This is the loose half of a tube clamp that joins a drone's lift motors to their booms, 240 a year. The tube is carbon, 24.9 mm in outside diameter with a 1 mm wall. The other half is 42 mm wide, its parting face lies on the tube's axis, and it has four M3 threads, 35 mm apart across the tube and 14 mm along it. In the worst place the motor is cantilevered: 78 N of thrust acts 52 mm along the tube from the clamp's middle and tries to lift the other half off. On that side the motor's lead sleeve ends 12.5 mm from the clamp's middle. It has to grip without crushing the tube, and come off for service.

78 N at 52 mm is 4.1 N m. Over screw rows 14 mm apart that is 290 N on one row, and with the thrust's own share about 165 N a screw, little for an M3.

I make the cap 24 mm long, which spreads the grip on the thin carbon wall and stays 0.5 mm clear of the lead sleeve. A half ring 2 mm thick follows the tube, and 4 mm ears carry the screws out to the full 42 mm. The ears stop 0.5 mm short of the other half, so tightening always closes on the tube and never metal to metal. Nothing else limits the squeeze: an M3's usual 1.2 N m pulls about 2 kN a screw, which would bend the 2 mm ring for good and could crush the tube. So the screws are tightened evenly to 0.2 N m, with threadlocker. That is about 330 N a screw, twice the load above, and bends the ring to about 245 MPa where the fillet ends, even if the tube bears on it only from there down; 6061-T6 yields at 276 MPa.

Fillets of 5.5 mm run from ring to ear, where the cap bends. They come close to the screws, so 6 mm spot faces give the heads flat seats round 3.4 mm holes. It is milled from 6061-T6 bar; the section is the same along its length.

The part in FreeCAD (millimetres):

```python
"""Mount cap."""

import math
import FreeCAD as App
import Part
from FreeCAD import Vector

TUBE_PLAY = 0.1  # ground carbon tubes are this much under size
BOOM = (25, 23)
MOUNT = dict(half=21, screw_x=17.5, clamp=(40, 64), screw_y=(45, 59),
             ear=5 - 1, ring=2, hole=3.4, spot=6)
MOUNT["ear"] = 5
CLAMP_GAP, CAP_FILLET = 0.5, 5.5
MOUNT["ear"] = 4


def bore(at, d, depth):
    """A flat-bottomed hole, straight down from its mouth."""
    return Part.makeCylinder(d / 2, depth, at - Vector(0, 0, depth))


def cap_section(d, sizes, y):
    inner, outer = d / 2, d / 2 + sizes["ring"]
    half = sizes["half"]
    top, bottom = -CLAMP_GAP, -CLAMP_GAP - sizes["ear"]
    inner_x = math.sqrt(inner**2 - top**2)

    # fillet between the ear's underside and the ring
    centre_z = bottom - CAP_FILLET
    centre_x = math.sqrt((outer + CAP_FILLET)**2 - centre_z**2)
    centre = Vector(centre_x, 0, centre_z)
    to_ring = Vector(-centre_x, 0, -centre_z).normalize()
    on_ring = centre + to_ring * CAP_FILLET
    middle = centre + (to_ring + Vector(0, 0, 1)).normalize() * CAP_FILLET

    def p(x, z):
        return Vector(x, y, z)

    edges = [
        Part.LineSegment(p(inner_x, top), p(half, top)),
        Part.LineSegment(p(half, top), p(half, bottom)),
        Part.LineSegment(p(half, bottom), p(centre_x, bottom)),
        Part.Arc(p(centre_x, bottom), p(middle.x, middle.z), p(on_ring.x, on_ring.z)),
        Part.Arc(p(on_ring.x, on_ring.z), p(0, -outer), p(-on_ring.x, on_ring.z)),
        Part.Arc(p(-on_ring.x, on_ring.z), p(-middle.x, middle.z), p(-centre_x, bottom)),
        Part.LineSegment(p(-centre_x, bottom), p(-half, bottom)),
        Part.LineSegment(p(-half, bottom), p(-half, top)),
        Part.LineSegment(p(-half, top), p(-inner_x, top)),
        Part.Arc(p(-inner_x, top), p(0, -inner), p(inner_x, top)),
    ]
    return Part.Face(Part.Wire([e.toShape() for e in edges]))


CAP_LENGTH, CAP_Y = MOUNT["clamp"][1] - MOUNT["clamp"][0], sum(MOUNT["clamp"]) / 2
ARM_D = BOOM[0] - TUBE_PLAY
d = ARM_D
sizes = MOUNT
length = CAP_LENGTH

cap = cap_section(d, sizes, -length / 2).extrude(Vector(0, length, 0))

for screw_y in sizes["screw_y"]:
    x, y = sizes["screw_x"], screw_y - CAP_Y
    hole = bore(Vector(x, y, 0), sizes["hole"], d)
    spot = bore(Vector(x, y, -CLAMP_GAP - sizes["ear"]), sizes["spot"], d)
    for tool in (hole, spot):
        cap = cap.cut(tool)
        cap = cap.cut(tool.mirror(Vector(0, 0, 0), Vector(1, 0, 0)))

result = cap.removeSplitter()
Part.show(result)
```
